Thin walls make up the film carriage of a pallet wrapper, and it hangs from a lifting trolley by its front wall alone. This part stiffens that wall from inside and ties it to floor and roof. The wall is 2 mm steel, 392 mm wide; floor and roof are 527 mm apart. Heights run from the floor; the centre is the mount's, 83.5 mm from the wall's edge on the vehicle's left. Six M6 screws from the trolley's mount pass at ±36 mm from the centre, at 39, 167 and 292 mm. A cable comes through a 30 mm grommet at the centre, 147 mm up. Near the centre, moving parts begin 41 mm behind the wall. Carriage and roll weigh about 51 kg, centred some 140 mm behind the wall. Weight matters, since it hangs behind the vehicle's rear axle. 400 a year.

The hanging weight bends the wall by 51 × 9.81 × 0.14 = 70 N m. The 2 mm wall alone would see about 270 MPa, more than S235 stands, and a thicker wall would add weight over its whole width. A channel puts the metal where the screws are: 108 mm wide, 25 mm deep, folded from 3 mm sheet. By itself it holds the stress near 70 MPa.

It runs the full 527 mm, so its ends can be welded to floor and roof. Between them, four 12 mm holes on the centreline take plug welds to the wall. The six 6.6 mm screw holes let the screws clamp channel, wall and mount together. A 40 mm hole clears the cable's grommet. Laser cutting and two bends make it.

CAD program (build123d, mm):

```python
"""Carriage spine. Plug-welded to the front wall, and welded to floor and roof; the mount's screws clamp it.
z runs up from the ground, with the carriage's floor at 683; x runs back from the rear axle, with the wall's inner face at 314; y is 0 at the mount's centre."""

import math
from build123d import *

X, Y, Z = Vector(1, 0, 0), Vector(0, 1, 0), Vector(0, 0, 1)
SIDES = (-1, 1)
CUT = Mode.SUBTRACT
CLEAR = {3: 3.4, 4: 4.5, 5: 5.5, 6: 6.6, 8: 9, 10: 11, 12: 13.5}  # clearance hole for each thread
CAR_FRONT = 310
FLOOR_Z = 683
ROOF_Z = 1210
CASE_T = 2
CASE_X = CAR_FRONT + CASE_T
MOUNT_SCREWS = [(s * 36, z) for s in SIDES for z in (722, 850, 975)]
SPINE_Y, SPINE_T, SPINE_DEEP = 54, 3, 25  # the channel inside the front wall that ties the mount to floor and roof
CAR_WAY_Z = 830


def outline(corners):
    """A face from its corners (u, v), or (u, v, radius) where one is rounded."""
    spots, ends, edges = [Vector(*c[:2]) for c in corners], [], []
    for k, (corner, p) in enumerate(zip(corners, spots)):
        back, on = (spots[k - 1] - p).normalized(), (spots[(k + 1) % len(spots)] - p).normalized()
        radius, half = corner[2] if len(corner) > 2 else 0, math.radians(back.get_angle(on)) / 2
        ends.append((p + back * radius / math.tan(half), p + on * radius / math.tan(half)))
        if radius:
            edges.append(Edge.make_three_point_arc(ends[-1][0], p + (back + on).normalized() * radius * (1 / math.sin(half) - 1), ends[-1][1]))
    edges += [Edge.make_line(a[1], b[0]) for a, b in zip(ends, ends[1:] + ends[:1]) if (a[1] - b[0]).length > 1e-6]
    return Face(Wire.combine(edges)[0])


def strip(path, t, r):
    """The corners of a folded sheet's section: path runs along one face, the metal lies to its left, r is the inside radius."""
    spots = [Vector(*p) for p in path]
    ways = [(b - a).normalized() for a, b in zip(spots, spots[1:])]
    near, far = [], []
    for p, a, b in zip(spots, ways[:1] + ways, ways + ways[-1:]):
        turn, q = a.cross(b).Z, p + Z.cross(a + b) * t / (1 + a.dot(b))
        radii = (0, 0) if abs(turn) < 1e-9 else (r + t, r) if turn > 0 else (r, r + t)
        near.append((p.X, p.Y, radii[0]))
        far.append((q.X, q.Y, radii[1]))
    return near + far[::-1]


def prism(axis, section, low, high, mode=Mode.ADD):
    """Extrudes a section, or its corners, along an axis. Across Z it is drawn in (x, y), across Y in (x, z), across X in (y, z)."""
    plane = axis if isinstance(axis, Plane) else Plane.XY if axis == Z else Plane.XZ if axis == Y else Plane.YZ
    way = plane.z_dir if isinstance(axis, Plane) else axis
    face = outline(section) if isinstance(section, list) else section
    extrude(face.moved(Location(way * low) * plane.location), amount=high - low, dir=way, mode=mode)


def rounds(axis, spots, d, low, high, mode=Mode.ADD):
    """Round bosses along an axis, at spots across it."""
    with BuildSketch() as discs:
        with Locations(*spots):
            Circle(d / 2)
    prism(axis, discs.sketch, low, high, mode)


def holes(axis, spots, d, low=-3000, high=3000):
    rounds(axis, spots, d, low, high, CUT)


x = CASE_X + CASE_T
with BuildPart() as spine:
    prism(Z, strip([(x + SPINE_DEEP, SPINE_Y), (x, SPINE_Y), (x, -SPINE_Y), (x + SPINE_DEEP, -SPINE_Y)], SPINE_T, SPINE_T), FLOOR_Z, ROOF_Z)
    holes(X, MOUNT_SCREWS, CLEAR[6])
    holes(X, [(0, CAR_WAY_Z)], 40)
    holes(X, [(0, z) for z in (760, 910, 1040, 1150)], 12)

result = spine.part
```
